Design the beam that backs the rubber safety edge across the front of a delivery robot. Measure x from the robot's middle line.

- The edge sits on an aluminium rail, 430 mm long and 40 mm high, flat against your front face. The rail has M4 threads, 8 mm deep, at x = -120, 0 and 120 on its middle line. It covers your front completely, so its screws must come from behind.
- The edge's lead leaves rearward at x = -95 through a stiff stub, 7 mm across and 29 mm long.
- Two mild steel uprights, 25 mm square, stand on your top face at x = -70 and 70 and are welded into the chassis.

Worst load: 435 N rearward at one end of the edge. No sharp end may be exposed, and nothing may stick out past the 430 mm. Expect spray and road salt. We build 40 robots a year, with one beam each.

Square tube gives flat faces for both the safety edge and the uprights. I use S235, 25 x 25 x 2 mm, which welds to the uprights and matches their width. It is sawn to 422 mm, which leaves 4 mm at each end for the head of a stock tube plug.

The edge's screws sit inside the tube. They pass 4.5 mm holes in the front wall, and 10 mm holes in the rear wall let their 7.6 mm heads and the key through. An 8 mm hole through both walls at x = -95 passes the lead's stub.

That lead hole is the weakest section. It lies 120 mm from the loaded end, so 435 N gives 52 N m. With the hole taken from both walls, about 890 mm³ of section modulus remain, and the stress is 59 MPa. At the upright it is 51 MPa.

Spray and road salt get in through the 10 mm holes, and with no drain up to 5.5 mm of water would stand inside on bare steel. Two 6 mm holes through the middle of the bottom wall, at x = -185 and 185, let it out just inboard of the plugs. They cost no strength that matters: 435 N gives only 13 N m there, and the middle of that wall carries next to no bending from a rearward load.

After welding, the outside is painted. The plugs go in next, because wax under their ribs would loosen them. Then the inside is sprayed with cavity wax through the 10 mm holes, before the edge is fitted, and the drains are wiped clear.

CAD program (FreeCAD, mm):

```python
"""Bumper beam. Backs the safety edge from end to end; its screws are driven through the rear wall, and plugs cover its sawn ends."""

import FreeCAD as App
import Part
from FreeCAD import Vector

Y = Vector(0, 1, 0)
Z = Vector(0, 0, 1)
CLEAR = {3: 3.4, 4: 4.5, 5: 5.5, 6: 6.6, 8: 9}  # ISO 273 clearance holes
TRACK = 430
TUBE, TUBE_WALL, TUBE_R = 25, 2, 3
BUMPER = (TRACK, 40, 85)
END_PLUG_HEAD = 4
BUMPER_BEAM_HALF = BUMPER[0] / 2 - END_PLUG_HEAD
BUMPER_SCREWS_X = (-120, 0, 120)
BUMPER_ACCESS = 10
BUMPER_LEAD_X = -95
BUMPER_DRAIN, BUMPER_DRAINS_X = 6, (-185, 185)  # just inboard of the end plugs


def drill(points, normal, d, depth):
    """Cutters for holes that start at the points and run depth along the normal."""
    return [Part.makeCylinder(d / 2, depth, Vector(*p), normal) for p in points]


def rounded_bar(w, h, r, start, end):
    """A solid bar along x with rounded long edges."""
    bar = Part.makeBox(end - start, w, h, Vector(start, -w / 2, -h / 2))
    long_edges = [e for e in bar.Edges if e.BoundBox.XLength > (end - start) / 2]
    return bar.makeFillet(r, long_edges)


def box_tube(w, h, wall, r, start, end):
    """A length of rectangular tube along x."""
    outer = rounded_bar(w, h, r, start, end)
    # the bore runs out past both ends
    inner = rounded_bar(w - 2 * wall, h - 2 * wall, r - wall, start - 5, end + 5)
    return outer.cut(inner)


beam = box_tube(TUBE, TUBE, TUBE_WALL, TUBE_R, -BUMPER_BEAM_HALF, BUMPER_BEAM_HALF)

outside = -TUBE / 2 - 1  # holes start just clear of the wall
holes = drill([(x, outside, 0) for x in BUMPER_SCREWS_X], Y, CLEAR[4], TUBE + 2)
holes += drill([(x, outside, 0) for x in BUMPER_SCREWS_X], Y, BUMPER_ACCESS, 2 * TUBE_WALL)
holes += drill([(BUMPER_LEAD_X, outside, 0)], Y, 8, TUBE + 2)
holes += drill([(x, 0, outside) for x in BUMPER_DRAINS_X], Z, BUMPER_DRAIN, 2 * TUBE_WALL)  # bottom wall only; keep clear of wax
for hole in holes:
    beam = beam.cut(hole)

result = beam.removeSplitter()
Part.show(result)
```
